Behind its magnet, a fast scanner rotor needs a journal, a stop and a mount for its sensor vane. One stub provides all three. Datum: the magnet's rear shoulder, z rearward, x along the stop pin.

- Magnet: Ø3.38, magnetised across, ahead of z = 0, with a tenon 1.58 wide and 0.5 high along y. A fixed bore of Ø4.4 surrounds it.
- Ball bearing: bore 2, 2.5 wide, front face at z = 2.3, inner ring Ø2.9, shielded.
- Stop pin: Ø0.8 x 6, centred at z = 6.6, bonded.
- Circuit board: hole Ø2.6, z = 7.25 to 8.85.
- Vane: front face at z = 9.7, hub 1.2 long, with a D-shaped press bore of Ø1.36, its flat 0.28 from the axis on the +x side.
- Keep inertia low; angles between pin, tenon and vane must need no setting.
- Yearly need: 6,000.

Three angles have to come out right with no adjustment, so they're cut into the metal. The vane's flat and the pin's hole are milled in one set-up. The slit for the magnet's tenon follows at right angles to the pin.

The material is stainless 303, which doesn't draw flux away from the magnet. The piece is turned, and the journal ground to 1.98 mm to bond into the bearing and pass the board with 0.3 mm to spare. A Ø2.7 shoulder at z = 2.3 bears on the inner ring only.

The magnet sits in a cup 3 mm deep, 3.4 mm inside and 4.05 outside, which turns clear of the 4.4 mm bore.

The pin's hole is 0.85 mm, leaving room for adhesive and 0.56 mm of steel on each side.

At z = 9.7 the shaft steps down to 1.4 mm for the last 1.2 mm. The step sets the vane's height. The tip is 0.04 mm over the vane's bore, and its flat lies 0.3 mm from the axis, so the vane presses on and can't turn.

The model, in CadQuery:

```python
"""Rear shaft. The stop pin's hole runs along x, and the vane's flat faces +x."""

import cadquery as cq

FIT = 0.02  # play of bonded seats
END_PLAY = 0.2  # keeps the moulded former clear of the housing and of the bearing seat
LEAD_IN, BREAK = 0.3, 0.1
BODY_L = 26.5
NOSE_WALL = 0.8
LEAD_ANGLE = 30
SHAFT_D = 2
BEARING_W = 2.5
JOURNAL_D = SHAFT_D - FIT
SEAT_PROUD = 0.05
IRON_L = 17.3
FLANGE_T = 0.8
COIL_L = 16.2
CUP_D, CUP_BORE, CUP_DEPTH, CUP_HEEL, CUP_FLOOR, SHOULDER_D = 4.05, 3.4, 3, 0.7, 1.3, 2.7
MAGNET_L = 14
CUP_SLIT, TENON_H = 1.6, 0.5
PIN_HOLE = 0.85
STOP_DEPTH = 1.3
STOP_ANGLE = LEAD_ANGLE + 90
TIP_D, TIP_FLAT = 1.4, 0.3  # the flat's distance from the axis
HUB_H = 1.2
VANE_GAP = 0.45
BOARD_T = 1.6
CELL_T = 0.4
IRON_Z = NOSE_WALL + BEARING_W
COIL_MIDDLE = IRON_L - END_PLAY - COIL_L / 2  # from the iron's front face
SEAT_Z = IRON_Z + IRON_L + FLANGE_T + END_PLAY
BOARD_Z = BODY_L + SEAT_PROUD
SEAT_L = BOARD_Z - SEAT_Z
MAGNET_Z = IRON_Z + COIL_MIDDLE - MAGNET_L / 2
PAD_Z = SEAT_Z + SEAT_L - STOP_DEPTH
PIN_Z = (PAD_Z + BOARD_Z) / 2
CAP_Z = BOARD_Z + BOARD_T
VANE_Z = CAP_Z + CELL_T + VANE_GAP
REAR_SHOULDER, REAR_PIN, REAR_STEP = (z - MAGNET_Z - MAGNET_L for z in (SEAT_Z, PIN_Z, VANE_Z))
REAR_END = REAR_STEP + HUB_H
REAR_SLIT_ANGLE = LEAD_ANGLE - STOP_ANGLE


def make_stub(shoulder, tip, slit_angle):
    """A stub shaft, with its cup's floor at z = 0. The slit across the cup keys the magnet's tenon, and lets out air and spare adhesive."""
    bore = CUP_BORE / 2
    profile = [(0, 0), (bore, 0), (bore, LEAD_IN - CUP_DEPTH), (bore + BREAK, -CUP_DEPTH), (CUP_D / 2, -CUP_DEPTH), (CUP_D / 2, CUP_HEEL),
               (SHOULDER_D / 2, CUP_FLOOR), (SHOULDER_D / 2, shoulder), (JOURNAL_D / 2, shoulder), *tip]
    slit = (
        cq.Workplane("XY", origin=(0, 0, -CUP_DEPTH))
        .transformed(rotate=(0, 0, slit_angle))
        .rect(2 * CUP_D, CUP_SLIT)
        .extrude(CUP_DEPTH + TENON_H + BREAK)
    )
    return cq.Workplane("XZ").polyline(profile).close().revolve(360, (0, 0, 0), (0, 1, 0)).cut(slit)


tip = [(JOURNAL_D / 2, REAR_STEP - LEAD_IN), (JOURNAL_D / 2 - BREAK, REAR_STEP), (TIP_D / 2, REAR_STEP), (TIP_D / 2, REAR_END - LEAD_IN),
       (TIP_D / 2 - BREAK, REAR_END), (0, REAR_END)]
flat = (
    cq.Workplane("XZ")
    .polyline([(TIP_FLAT, REAR_STEP), (SHAFT_D, REAR_STEP), (SHAFT_D, REAR_END), (TIP_FLAT - BREAK, REAR_END), (TIP_FLAT, REAR_END - BREAK)])
    .close()
    .extrude(SHAFT_D, both=True)
)
pin_hole = cq.Workplane("YZ").center(0, REAR_PIN).circle(PIN_HOLE / 2).extrude(SHAFT_D, both=True)

result = make_stub(REAR_SHOULDER, tip, REAR_SLIT_ANGLE).cut(flat).cut(pin_hole)
```
